Two of these plates fork a pair of 30 mm wide road wheels in a robot's sprung track rocker; there are two rockers, so 800 plates a year. From the pivot and the wheels' middle plane, the plate sits on a hub's 12.97 mm spigot with its inner face 13.7 mm out, and holds 8 mm axles with 7 mm flats at x ±76.5 mm, 9.3 below the pivot, where its inner face must be 17.2 mm out. Spring bars 14 mm wide rest on it at x ±39, 14 below the pivot, with M4 threads at x ±42, 18.25 below; hull plates 17.5 to 20 mm out, with lower edges 6.5 above the pivot, must stop its ends after about 7 mm of wheel travel, the belt runs 32 below the pivot, and each 46 mm wheel brings up to 170 N upward and 120 N sideways at its tread.

The plate must be narrow at the pivot and wide at the wheels, so both ends are joggled outward by 3.5 mm. It is laser-cut from 2.5 mm hard-rolled 301 and bent at 18 degrees with a 10 mm inside radius, since hard sheet cracks in tight bends.

- The weak section is at the M4 hole, where the arm is 8.5 mm high. Half a wheel's load, and 75 N that the side load shifts to one plate, give 160 N × 34.5 / 25.6 mm³ = 216 MPa. Sideways bending adds about 60 N × 34.5 / 2 / 4.2 mm³ = 246 MPa, hence the hard sheet.
- The joggle puts the round ends, 8.5 mm in radius, right under the hull plates. They meet after 7.3 mm and need no separate stops.
- Flatted holes keep the axles from turning while their screws are tightened.
- Notches 14.4 mm wide seat the spring bars, so the M4 screws needn't carry the springs' push.

CAD program (CadQuery, mm):

```python
"""Rocker plate. Both ends are joggled toward +z, away from the wheels.

x is measured from the pivot and y upward from the ground, so the pivot is at y = 40.5; z = 0 is the inner face at the hub, 13.7 mm from the wheels' middle plane.
"""

import math
import cadquery as cq

PLATE = 2.5  # stainless walls, outer plates and rockers
CLEAR = {2.5: 2.9, 3: 3.4, 4: 4.5}  # ISO 273, medium
HULL_BOTTOM = 56
BELT_LAND = 0.686
RIB_H = 3.4
BELT_HALF = BELT_LAND + RIB_H
ROAD_D = 46
ROAD_SPAN = 76.5
ROAD_Z = ROAD_D / 2 + 2 * BELT_HALF
PIVOT_Z = 40.5
SHAFT = 8  # gearhead shaft, axles and pivot
AXLE_FLATS = 7
AXLE_PLAY = 0.15
JOG, JOG_X, JOG_ANGLE, JOG_R = 3.5, 47.5, 18, 4 * PLATE  # hard-rolled sheet bends at four thicknesses
BOSS_R, ARM_BOTTOM, ARM_TOP, ARM_KNEE, ARM_ELBOW = 8.5, 18, 28, 62, 54
ARCH = (6, 15, 23.5)  # half widths above and below, top
HUMP = (29, 24, 12, 46, 54)  # foot, shoulder, crown; heights of shoulder and crown
HUB_SPIGOT = 13
SPRING_X = 39
NOTCH_HALF = 7.2
NOTCH_BOTTOM = 26.5
KNEE_X = 42
KNEE_Z = (ARM_BOTTOM + NOTCH_BOTTOM) / 2
JOG_RUN = JOG / math.tan(math.radians(JOG_ANGLE))
DEPTH = 2 * (PLATE + JOG)  # reach of the cutting tools to each side of z = 0


def rounded(body, corners):
    """Fillet the edges whose middles are at the (point, radius) corners."""
    for point, radius in corners:
        body = body.edges(cq.selectors.NearestToPointSelector(point)).fillet(radius)
    return body


def joggled_strip():
    """The right half of the bent sheet, before it is cut to its outline."""
    miter = PLATE / 2 * math.tan(math.radians(JOG_ANGLE / 2))
    end = ROAD_SPAN + 2 * BOSS_R
    low_in, low_out = (JOG_X + miter, 0), (JOG_X + JOG_RUN + miter, JOG)
    high_in, high_out = (JOG_X - miter, PLATE), (JOG_X + JOG_RUN - miter, JOG + PLATE)
    strip = (
        cq.Workplane("XZ")
        .workplane(offset=-HULL_BOTTOM)
        .polyline([(0, 0), low_in, low_out, (end, JOG), (end, JOG + PLATE), high_out, high_in, (0, PLATE)])
        .close()
        .extrude(2 * HULL_BOTTOM)
    )
    bends = [(low_in, JOG_R + PLATE), (low_out, JOG_R), (high_out, JOG_R + PLATE), (high_in, JOG_R)]
    return rounded(strip, [((x, 0, z), radius) for (x, z), radius in bends])


def touch(x, z, hand):
    """Where a line from (x, z) touches the boss around the axle."""
    turn = math.atan2(z - ROAD_Z, x - ROAD_SPAN) + hand * math.acos(BOSS_R / math.hypot(x - ROAD_SPAN, z - ROAD_Z))
    return ROAD_SPAN + BOSS_R * math.cos(turn), ROAD_Z + BOSS_R * math.sin(turn)


def rocker_outline():
    """The right half as seen along the pivot, without holes."""
    inner, outer = SPRING_X - NOTCH_HALF, SPRING_X + NOTCH_HALF
    foot, shoulder, crown, shoulder_z, crown_z = HUMP
    lower = [(ARCH[0], ARCH[2], 3), (ARCH[1], ARM_BOTTOM, 3), (ARM_KNEE, ARM_BOTTOM, 5)]
    upper = [
        (ARM_ELBOW, ARM_TOP, 3),
        (outer, ARM_TOP),
        (outer, NOTCH_BOTTOM),
        (inner, NOTCH_BOTTOM),
        (inner, ARM_TOP),
        (foot, ARM_TOP, 2),
        (shoulder, shoulder_z, 4),
        (crown, crown_z, 4),
    ]
    body = (
        cq.Workplane("XY")
        .workplane(offset=-DEPTH)
        .moveTo(0, ARCH[2])
        .polyline([corner[:2] for corner in lower] + [touch(ARM_KNEE, ARM_BOTTOM, 1)], includeCurrent=True)
        .threePointArc((ROAD_SPAN + BOSS_R, ROAD_Z), touch(ARM_ELBOW, ARM_TOP, -1))
        .polyline([corner[:2] for corner in upper] + [(0, crown_z)], includeCurrent=True)
        .close()
        .extrude(2 * DEPTH)
    )
    return rounded(body, [((*corner[:2], 0), corner[2]) for corner in lower + upper if len(corner) == 3])


def pin(x, y, d):
    """A round cutter through the plate."""
    return cq.Workplane("XY", origin=(x, y, -DEPTH)).circle(d / 2).extrude(2 * DEPTH)


# axle hole with two flats, which face along x
axle = pin(ROAD_SPAN, ROAD_Z, SHAFT + AXLE_PLAY).intersect(
    cq.Workplane("XY", origin=(ROAD_SPAN, ROAD_Z, 0)).box(AXLE_FLATS + AXLE_PLAY, 2 * SHAFT, 3 * DEPTH)
)

half = joggled_strip().intersect(rocker_outline()).cut(axle).cut(pin(KNEE_X, KNEE_Z, CLEAR[4]))
plate = half.union(half.mirror("YZ")).cut(pin(0, PIVOT_Z, HUB_SPIGOT))

result = plate
```
